- Front half of a toy robot's helmet. It frames the face and holds the face plate's top edge and the crown panel.
- Datum: the ear axis, on the head's middle, in the seam plane.
- Rear shell: meets it at the seam with a lip 1 mm high and 0.7 thick, 0.72 in from the skin. Its 2.6 mm screws come through tubes 35.5 to each side and 22.5 up; the tubes reach 8.2 past the seam and end in sockets 5.3 wide, 1.2 deep.
- Face plate: up to 90 wide and 37.5 deep, 39 at the muzzle; top edge 17.5 up, brows raised 0.6.
- Crown panel: 54.6 wide, seated 23.7 up; flanges 1.5 thick reach 30.3 to each side and 12 forward.
- Ear caps: 15.8 mm spigots, seated 51.8 out.
- A 90 N pull must not open it.
- 100,000 a year, from moulds without side cores.

This is a visible shell that also clamps two neighbours, so it is moulded in ABS with a 1.5 mm wall and drawn straight forward from the seam. The ear holes, 16 mm across, lie half in this shell and half in the rear one. That way they form without side cores.

Inside, the room for the face stands 0.8 mm off its surface, which leaves 0.2 mm over the brows. A round bead of 2.4 mm radius runs from ear to ear along the opening. It hides the gap to the face and stiffens the free edge.

Cheeks beside the crown's bay are notched for its flanges, so the panel is trapped without screws.

Two bosses, 5.2 mm across, start 7 mm from the seam and enter the rear tubes' sockets by 1.2 mm. They are cored down to the wall against sink marks. A 90 N pull gives 45 N a screw. The seam is rebated for the rear's lip.

CAD program (build123d, mm):

```python
"""Helmet front. z is the height above the floor, so the brief's datum lies at (0, 0, 246.5); x is to the robot's left, -y forward."""

import math
from bisect import bisect
from functools import cache
from itertools import accumulate
from build123d import *

def tan(angle):
    return math.tan(math.radians(angle))


def flipped(outline):
    return [(-c[0], *c[1:]) for c in reversed(outline)]


def whole(half):
    """A symmetric outline from its half at +u."""
    return half + flipped([c for c in half if c[0]])


def rect(u0, u1, v0, v1, radius=0):
    return [(u0, v0, radius), (u1, v0, radius), (u1, v1, radius), (u0, v1, radius)]


def centred(rows):
    """Rows (station, half width, height, fullness) of a symmetric body."""
    return [(r[0], -r[1], r[1], *r[2:]) for r in rows]


WALL = 1.5  # head and torso
THIN = 1.5  # the crown panel's flanges, and the cheeks beside its bay
DRAFT = 1
CORE_DRAFT = 0.6  # ribs and bosses
PLAY = 0.2  # over the face plate's brows and top edge
PILOT_D = 2.1
BOSS_D = 5.2
BOSS_LENGTH = 13  # where a shell is deeper, the other half's well reaches over the seam to the boss
NEST = 1.2
LIP_H = 1
LIP_LAND = 0.65
LEAD_IN = 0.4  # at the mouths of bores and the ends of shafts
HELMET = centred([(226.5, 48.5, 38.5, 2.5), (236, 50, 39.5, 2.3), (246, 50.3, 40, 2.2), (258, 49.6, 39.3, 2.2), (266.5, 47.2, 36.5, 2.2), (273.5, 43, 32, 2.2),
    (280, 36.5, 25.5, 2.2), (284, 29, 18, 2.2), (287.5, 18, 10, 2.1)])
FACE = centred([(201.5, 24, 23.5, 2.1), (203.5, 30.5, 28, 2.3), (207, 35.7, 32, 2.6), (212, 40.2, 35.2, 2.8), (218, 43.3, 36.8, 2.9), (226, 44.6, 37.2, 2.8),
    (242, 44.8, 37.5, 2.6), (254, 43.8, 36.6, 2.5), (268, 39.5, 32, 2.4)])
FACE_TOP = 264
NAPE_TOP = 231
FACE_GAP = [(-60, 261.5), (-22, 260.3, 16), (-10, 243, 30), (-7, 228.6, 4), (2, 225.6), (2, 215), (-60, 215)]  # side outline of the helmet's opening
VISOR = [(0, 267.3, 39.8, 90), (14, 267, 38.8, 89), (26, 266, 34.8, 84), (35, 263.7, 30.2, 65), (41.5, 258.5, 25.4, 40), (45.3, 250.5, 18.8, 17), (47, 240, 12.6, 5),
    (47.3, 232.5, 10.3, 1), (47.2, 225.5, 9, 0)]  # rim: x, z, nose, lean
VISOR_R, VISOR_END = 2.4, [(0, 226.8), (-9.4, 227.4, 7), (-18, 245), (-50, 245), (-50, 290), (0, 290)]
VISOR_TAB = whole([(5.6, 257.6, 0.6), (8, 263)])
BROW_HEIGHT = 0.6
CROWN_SEAT = 270.2
CROWN_HALF = 27.3
CROWN_FLANGE = 24
EAR_Z, EAR_X = 246.5, 51.8
EAR_MOUNT = [(0, 44), (19.5, 44), (16.7, 50.2), (15, 50.5), (14.2, EAR_X - 0.5), (0, EAR_X + 0.7)]
EAR_NECK_D = 16
NECK_D, NECK_GROOVE_D, DECK_Z = 46, 42, 199
HEAD_SCREWS = [(s * x, z, floor) for x, z, floor in ((34, 220, 26), (35.5, 269, 20)) for s in (1, -1)]
FRONT = Plane.XZ  # u = x, v = z, heights forward
SIDE = Plane.YZ  # u = y, v = z, heights to the robot's left
PLAN = Plane.XY


def contour(outline, grow=0, height=0):
    """The outline as a wire at that height, set out by grow, with its corners rounded."""
    spots = [Vector(c[0], c[1], height) for c in outline]
    hand = math.copysign(1, sum(a.cross(b).Z for a, b in zip(spots, spots[1:] + spots[:1])))
    corners = []
    for k, spot in enumerate(spots):
        come, go = (spot - spots[k - 1]).normalized(), (spots[(k + 1) % len(spots)] - spot).normalized()
        turn = math.atan2(come.cross(go).Z, come.dot(go))
        spot += (come + go).cross(Vector(0, 0, hand)) * (grow / (1 + come.dot(go)))
        radius = outline[k][2] if len(outline[k]) > 2 else 0
        radius = radius and max(radius + grow * hand * math.copysign(1, turn), 0.2)
        reach = radius * math.tan(abs(turn) / 2)
        corners.append((spot - come * reach, spot + (go - come).normalized() * radius * (1 / math.cos(turn / 2) - 1), spot + go * reach, radius))
    edges = []
    for (start, middle, end, radius), following in zip(corners, corners[1:] + corners[:1]):
        edges += [Edge.make_three_point_arc(start, middle, end)] if radius else []
        edges.append(Edge.make_line(end, following[0]))
    return Wire(edges)


def prism(outline, start, end, on, draft=DRAFT, grow=0):
    """The outline, true at height start, drawn to height end and narrowing by the draft."""
    if not draft:
        return Solid.extrude(on * Face(contour(outline, grow, start)), on.z_dir * (end - start))
    return Solid.make_loft([on * contour(outline, grow, start), on * contour(outline, grow - abs(end - start) * tan(draft), end)], ruled=True)


def post(spot, d, start, end, on, draft=CORE_DRAFT):
    """A round post of diameter d at height start, narrowing by the draft towards height end."""
    length = abs(end - start)
    base = Plane(on.from_local_coords((*spot, start)), on.x_dir, on.z_dir * math.copysign(1, end - start))
    return Solid.make_cone(d / 2, d / 2 - length * tan(draft), length, base) if draft else Solid.make_cylinder(d / 2, length, base)


def turned(profile, on, spot=(0, 0), side=1):
    """The outline (radius, height) revolved about the normal through spot."""
    face = Plane.XZ * Face(contour([(c[0], side * c[1], *c[2:]) for c in profile]))
    return on.location * Pos(*spot) * Solid.revolve(face, 360, Axis.Z)


def half_space(on, side, height=0):
    return prism(rect(-400, 400, -400, 400), height, height + side * 400, on, 0)


def half_section(station, u0, u1, height, fullness, crest, lean, tilt, side):
    """Half a superellipse over the parting plane; lean and tilt are the draft of its flanks and of its plane."""
    turns = [k * math.pi / 200 for k in range(201)]
    rise = [height * math.sin(t) ** (2 / fullness) if 0 < k < 200 else 0 for k, t in enumerate(turns)]
    fine = [(crest + ((u1 - crest - lean * w) if t < math.pi / 2 else (u0 - crest + lean * w)) * abs(math.cos(t)) ** (2 / fullness), station + tilt * w, side * w)
        for t, w in zip(turns, rise)]
    run = [0, *accumulate(math.dist(a, b) for a, b in zip(fine, fine[1:]))]
    spots = [(bisect(run, s := run[-1] * k / 14) - 1, s) for k in range(1, 14)]
    points = [fine[0], *(tuple(a + (b - a) * (s - run[i]) / (run[i + 1] - run[i]) for a, b in zip(fine[i], fine[i + 1])) for i, s in spots), fine[-1]]
    ways = [Vector(-lean, way * tilt, way * side).normalized() * (run[-1] / 14) for way in (1, -1)]
    return Wire([Edge.make_spline(points, ways, parameters=list(range(15)), scale=False), Edge.make_line(fine[-1], fine[0])])


def faired(rows, count):
    """Rows at even steps, on curves that pass through the given ones and never overshoot them."""
    steps = [math.hypot(b[0] - a[0], max(abs(q - p) for p, q in zip(a[1:4], b[1:4]))) for a, b in zip(rows, rows[1:])]
    rates = [[(q - p) / h for p, q in zip(a, b)] for a, b, h in zip(rows, rows[1:], steps)]
    slopes = [rates[0], *([2 * p * q / (p + q) if p * q > 0 else 0 for p, q in zip(a, b)] for a, b in zip(rates, rates[1:])), rates[-1]]
    run, out = [0, *accumulate(steps)], []
    for i in range(count):
        k = min(bisect(run, s := i * run[-1] / (count - 1)), len(steps)) - 1
        t, h = (s - run[k]) / steps[k], steps[k]
        out.append([(1 + 2 * t) * (1 - t) ** 2 * a + t * (1 - t) ** 2 * h * p + t * t * (3 - 2 * t) * b + t * t * (t - 1) * h * q
            for a, b, p, q in zip(rows[k], rows[k + 1], slopes[k], slopes[k + 1])])
    return out


def hull(rows, on, side, grow=0, count=16):
    """A smooth half body through the rows, on that side of the plane, set out by grow (in, if negative). Flanks and ends have draft."""
    fine = faired([(*r[:5], r[5] if len(r) > 5 else (r[1] + r[2]) / 2) for r in rows], 300)
    first, last, way, out = fine[0][0], fine[-1][0], math.copysign(1, grow), []
    for r in faired(fine, 40) if grow else ():  # a ball of radius grow rolls along each of the three profiles
        at = min(max(r[0] + min(grow, 0) * (2 * (r[0] - first) / (last - first) - 1), first), last)
        near = [(f, math.sqrt(grow**2 - (f[0] - at) ** 2)) for f in fine if abs(f[0] - at) < abs(grow)]
        out.append((at + max(grow, 0) * (2 * (at - first) / (last - first) - 1), *(s * max(s * f[i] + lift for f, lift in near) for i, s in ((1, -way), (2, way), (3, way))), *r[4:]))
    rows, wires = faired(out or fine, count), []
    for k, r in enumerate(rows):
        a, b = rows[max(k - 1, 0)], rows[min(k + 1, count - 1)]
        steep = min(math.hypot(1, max(abs(b[1] - a[1]), abs(b[2] - a[2])) / (b[0] - a[0])), 3)
        wires.append(on * half_section(*r, tan(1.5 * DRAFT) * steep, tan(DRAFT) * (1 - 2 * (r[0] - rows[0][0]) / (rows[-1][0] - rows[0][0])), side))
    return Solid.make_loft(wires)


def union(*solids):
    return solids[0].fuse(*solids[1:])


def common(a, *others):
    for b in others:
        a = Part(a.intersect(b).solids())
    return a


def bore(spot, d, mouth, end, on, draft=0, lead=LEAD_IN):
    """A hole of diameter d with a lead-in at its mouth, narrowing by the draft towards its end."""
    way = math.copysign(1, end - mouth)
    return turned([(0, mouth), (d / 2 + lead, mouth), (d / 2, mouth + way * lead), (d / 2 - abs(end - mouth) * tan(draft), end), (0, end)], on, spot)


def screw_boss(spot, start, end, on):
    return post(spot, BOSS_D, start, end, on, -CORE_DRAFT)


def pilot(spot, start, end, on):
    return bore(spot, PILOT_D, start, end, on, 0.55, 0.3)


def boss_top(screw):
    """How far from the seam the boss ends; below zero it stands over the seam."""
    return screw[2] - BOSS_LENGTH if screw[2] > BOSS_LENGTH else -NEST


def shell_boss(screw, side, on, deep):
    return screw_boss(screw[:2], side * boss_top(screw), side * deep, on)


def shell_pilot(screw, side, on):
    return pilot(screw[:2], side * boss_top(screw), side * screw[2], on)


def seam_band(form, outer, inner, height):
    """The strip of a rear shell's seam that lies between two depths under its skin, drawn forward to that height."""
    level = 0.2
    outside, inside = (Sketch(form(-depth).intersect(Face(FRONT.offset(-level) * contour(rect(-300, 300, -300, 300)))).faces()) for depth in (outer, inner))
    return Part([Solid.extrude(Pos(0, -level) * face, (0, -height, 0)) for face in (outside - inside).faces()])


def seam_rebate(form, gaps):
    return seam_band(form, LIP_LAND, WALL + 0.3, LIP_H + 0.1) - gaps


def neck(side, grow=0):
    """Half of the neck, with the groove that lies in the torso's deck."""
    r, groove, low = NECK_D / 2, NECK_GROOVE_D / 2, DECK_Z - WALL - 0.5
    if grow:
        return common(turned([(0, low - 4), (groove + grow, low - 4), (groove + grow, DECK_Z - grow), (r + grow, DECK_Z + 1 - grow), (r + grow, 205), (0, 205)], PLAN),
            half_space(FRONT, side))
    return common(turned([(0, low - 2.5), (groove - WALL, low - 2.1), (r, low - 1.8), (r, low - 0.4), (groove, low), (groove, DECK_Z + 0.1), (r, DECK_Z + 0.5), (r, 203),
        (0, 203)], PLAN), half_space(FRONT, side))


@cache
def face_hull(grow=0):
    return hull(FACE, FRONT, 1, grow)


@cache
def helmet_hull(side, grow=0):
    return hull(HELMET, FRONT, side, grow)


def ear_mounts(side, grow=0):
    profile = EAR_MOUNT if not grow else [(0, 42), (18.5 + grow, 42), (14.6 + grow, EAR_X - 0.5 + grow), (0, EAR_X + 0.7 + grow)]
    return [common(turned(profile, SIDE, (0, EAR_Z), s), half_space(FRONT, side)) for s in (1, -1)]


def helmet_openings(side):
    """The crown's bay and the ears' holes."""
    return [prism(rect(-CROWN_HALF - 0.1, CROWN_HALF + 0.1, CROWN_SEAT, 300), 0, side * 45, FRONT, -CORE_DRAFT),
        *(post((0, EAR_Z), EAR_NECK_D, s * 47, s * 55, SIDE, 0) for s in (1, -1))]


def crown_cheeks(side):
    """Walls beside the crown's bay, notched for its flanges."""
    notch = prism(rect(-40, 40, CROWN_SEAT - 2, CROWN_SEAT + THIN + 0.25), 0, side * (CROWN_FLANGE / 2 + 0.1), FRONT, CORE_DRAFT)
    return [prism(rect(s * (CROWN_HALF - 1), s * (CROWN_HALF + 0.1 + THIN), CROWN_SEAT + 0.2, 290), 0, side * 45, FRONT, -CORE_DRAFT) - notch for s in (1, -1)]


def visor_rim():
    """A round bead from ear to ear; behind its nose it runs straight back into the helmet."""
    wires = []
    for x, z, nose, lean in [(-x, z, nose, 180 - lean) for x, z, nose, lean in VISOR[:0:-1]] + VISOR:
        out = Vector(math.cos(math.radians(lean)), 0, math.sin(math.radians(lean)))
        on = Plane((x, 0, z), out, out.cross(Vector(0, -1, 0)))
        wires.append(on * contour(whole([(VISOR_R + 0.25, nose - 14), (VISOR_R, nose, VISOR_R - 0.15)])))
    return common(Solid.make_loft(wires), prism(VISOR_END, -60, 60, SIDE, 0))


def face_gap(grow=0):
    return prism(FACE_GAP, -70, 70, SIDE, 0, grow)


@cache
def head_rebate():
    return seam_rebate(head_rear_form, half_space(PLAN, -1, DECK_Z + 6.5))


@cache
def make_helmet_front():
    with BuildPart() as room:
        add(union(helmet_hull(1, -WALL), *ear_mounts(1, -WALL)))
        add([face_gap(WALL), *crown_cheeks(1), *(shell_boss(p, 1, FRONT, 40) for p in HEAD_SCREWS[2:])], mode=Mode.SUBTRACT)
    with BuildPart() as helmet:
        add([helmet_hull(1), *ear_mounts(1)])
        add(face_gap() - prism(VISOR_TAB, 30, 62, FRONT), mode=Mode.SUBTRACT)
        add(visor_rim())
        add([room.part, face_room()], mode=Mode.SUBTRACT)
        add([*helmet_openings(1), *(shell_pilot(p, 1, FRONT) for p in HEAD_SCREWS[2:])], mode=Mode.SUBTRACT)
        add(head_rebate(), mode=Mode.SUBTRACT)
    return helmet.part


def face_room():
    return common(face_hull(BROW_HEIGHT + PLAY), prism(rect(-60, 60, 190, FACE_TOP + PLAY), 0, 45, FRONT))


@cache
def head_rear_form(grow=0):
    return union(helmet_hull(-1, grow), hull(FACE, FRONT, -1, grow) - half_space(PLAN, 1, NAPE_TOP), neck(-1, grow), *ear_mounts(-1, grow))


result = make_helmet_front()
```
